- Fixed link between a carriage plate and the removable hanger of an optical read head. The hanger comes off from outside for service and must return to its place.
- Datum: the carriage's underside, at its outer edge and mid-length.
- Carriage: two M6 screws from above, 54 mm apart along travel, 8 mm in from the edge, reaching 11 mm below the underside.
- Hanger: 96 mm long and 10 mm thick, outer face flush with the carriage's edge, top edge 20 mm below the underside. Two M4 screws from outside, 76 mm apart, 5 mm below that top edge.
- Load: well under 1 kg, at up to 26 m/s² along travel in braking with full payload, and about 80 m/s² in braking without payload or when a bumper stops the axis from 2 m/s in 25 mm.
- Room along travel: 98 mm, between the legs of a neighbouring plate.
- 120 a year, clean hall.

The hanger needs a seat that stays put when it is taken off. I mill a rebate 10 mm deep and 10 mm high along the block's lower outer edge. The hanger's top edge butts up under the shoulder and its back lies on the remaining 6 mm lip, so height and tilt return by themselves. Along travel the screws leave it 0.25 mm each way, so the axis's zero must be set again. The M4 threads go right through that lip.

The block is 96 mm long, like the hanger, which leaves 1 mm at each end in the 98 mm gap. It is 30 mm high and 16 thick, so the M6 threads run down its middle with 5 mm of metal on either side. They are 13 mm deep for the 11 mm of screw.

The load is slight and stiffness comes with the section, so 6061 flat bar does.

CAD program (build123d, mm):

```python
"""Hanger block. Stays under the carriage; its rebate locates the hanger.

x runs along travel, y up, and z inward from the carriage's outer edge. The origin is 110 mm below the carriage's underside.
"""

import math
from typing import NamedTuple
from build123d import *

PITCH = {3: 0.5, 4: 0.7, 5: 0.8, 6: 1, 8: 1.25, 10: 1.5, 12: 1.75, 25: 1.5}
TAP_DRILL = {3: 2.5, 4: 3.3, 5: 4.2, 6: 5, 8: 6.8, 10: 8.5, 12: 10.2, 25: 23.5}
CLEARANCE = {3: 3.4, 4: 4.5, 5: 5.5, 6: 6.6, 8: 9, 10: 11, 12: 14}  # ISO 273 medium, but for M12
COUNTERBORE = {3: 6.5, 5: 9.5, 6: 11, 8: 15, 10: 17.5, 12: 20}
FLAT_HEAD = {4: 9, 5: 11.2, 6: 13.4, 8: 17.9}  # ISO 10642
HEAD_SUNK = 0.2
DOWEL_L = 20
REAM_STOCK, REAM_RUNOUT = 0.2, 0.6
LEAD_IN = 0.5
DRILL_POINT = 118
SEAT_Z = 50
BLOCK_H = 60
BLOCK_TOP = SEAT_Z + BLOCK_H
PLATE_OUT = 66
HANGER_L = 96
HANGER_IN = 50
HANGER_WEB = 56
HANGER_TOP = 90
HANGER_LAP, LAP_SCREWS = 10, 76
HANGER_SCREW_X = 58
HANGER_SCREWS = 54
NORMALS = {"+X": (1, 0, 0), "-X": (-1, 0, 0), "+Y": (0, 1, 0), "-Y": (0, -1, 0), "+Z": (0, 0, 1), "-Z": (0, 0, -1)}


def spaced(count, pitch, middle=0):
    return [middle + (k - (count - 1) / 2) * pitch for k in range(count)]


def grid(xs, ys):
    return [(x, y) for x in xs for y in ys]


def oblong(x0, x1, y0, y1, radius=0):
    return [(x0, y0, radius), (x1, y0, radius), (x1, y1, radius), (x0, y1, radius)]


def outline(corners):
    """A sketch through corners (x, y, radius), counterclockwise."""
    with BuildSketch(mode=Mode.PRIVATE) as sketch:
        Polygon(*[corner[:2] for corner in corners], align=None)
        for x, y, radius in corners:
            if radius:
                fillet(sketch.vertices().sort_by_distance((x, y, 0))[0], radius)
    return sketch.sketch


def pad(corners, z0, z1, mode=Mode.ADD):
    """Extrudes an outline from z0 to z1."""
    extrude(Plane.XY.offset(z0) * outline(corners), amount=z1 - z0, dir=(0, 0, 1), mode=mode)


def turned(section):
    """A solid of revolution about z through points (radius, z)."""
    with BuildPart(mode=Mode.PRIVATE) as body:
        with BuildSketch(Plane.XZ):
            Polygon(*section, align=None)
        revolve(axis=Axis.Z)
    return body.part


class Holes(NamedTuple):
    """Like holes in one face. Points are the two coordinates that lie in the face, in the order x, y, z."""
    kind: str  # tapped, clearance or reamed
    size: float
    face: str
    level: float
    points: list
    depth: float
    through: bool = False
    counterbore: float = 0
    countersunk: bool = False

    @property
    def mouths(self):
        k = "XYZ".index(self.face[1])
        return [(*point[:k], self.level, *point[k:]) for point in self.points]

    @property
    def drill(self):
        if self.kind == "reamed":
            return round(self.size - REAM_STOCK, 1)
        return (TAP_DRILL if self.kind == "tapped" else CLEARANCE)[self.size]

    @property
    def drill_depth(self):
        if self.through:
            return self.depth
        return self.depth + (3 * PITCH[self.size] if self.kind == "tapped" else REAM_RUNOUT)

    @property
    def point(self):
        return self.drill / 2 / math.tan(math.radians(DRILL_POINT / 2))

    @property
    def mouth(self):
        """Diameter of the countersink or lead-in, if there is one."""
        if self.countersunk:
            return FLAT_HEAD[self.size] + 2 * HEAD_SUNK
        return self.size + 2 * LEAD_IN if self.kind == "reamed" else 0

    def section(self):
        r = (self.drill if self.kind == "clearance" else self.size) / 2
        if self.counterbore:
            wide = COUNTERBORE[self.size] / 2
            top = [(wide, 0), (wide, -self.counterbore), (r, -self.counterbore)]
        elif self.mouth:
            top = [(self.mouth / 2, 0), (r, r - self.mouth / 2)]
        else:
            top = [(r, 0)]
        if self.through:
            return [(0, 0), *top, (r, -self.depth), (0, -self.depth)]
        core = self.drill / 2
        return [(0, 0), *top, (r, -self.depth), (core, -self.depth), (core, -self.drill_depth), (0, -self.drill_depth - self.point)]

    def places(self, below=0):
        return [Plane(origin=mouth, z_dir=NORMALS[self.face]).location * Pos(0, 0, -below) for mouth in self.mouths]

    def seats(self, *frames):
        """Where the screws or dowels of these holes sit, for a piece at each of the frames."""
        below = DOWEL_L / 2 if self.kind == "reamed" else self.counterbore or HEAD_SUNK * self.countersunk
        return [frame * place for frame in frames for place in self.places(below)]


def tapped(size, face, level, points, depth, through=False):
    return Holes("tapped", size, face, level, points, depth, through)


def drill(*patterns):
    for holes in patterns:
        cutter = turned(holes.section())
        with Locations(*holes.places()):
            add(cutter, mode=Mode.SUBTRACT)


HANGER_T, WEB_T = PLATE_OUT - HANGER_IN, PLATE_OUT - HANGER_WEB
LAP_POINTS = grid(spaced(2, LAP_SCREWS), [HANGER_TOP - HANGER_LAP / 2])
HANGER_BLOCK_PLAN = oblong(-HANGER_L / 2, HANGER_L / 2, HANGER_TOP - HANGER_LAP, BLOCK_TOP, 1)
HANGER_BLOCK_TAPS = [tapped(4, "+Z", HANGER_T, LAP_POINTS, HANGER_T - WEB_T, through=True),
                     tapped(6, "+Y", BLOCK_TOP, grid(spaced(2, HANGER_SCREWS), [PLATE_OUT - HANGER_SCREW_X]), 13)]

with BuildPart() as block:
    with BuildSketch():
        add(outline(HANGER_BLOCK_PLAN))
    extrude(amount=HANGER_T)
    pad(oblong(-HANGER_L / 2, HANGER_L / 2, HANGER_TOP - HANGER_LAP, HANGER_TOP), 0, WEB_T, Mode.SUBTRACT)
    drill(*HANGER_BLOCK_TAPS)

result = block.part
```
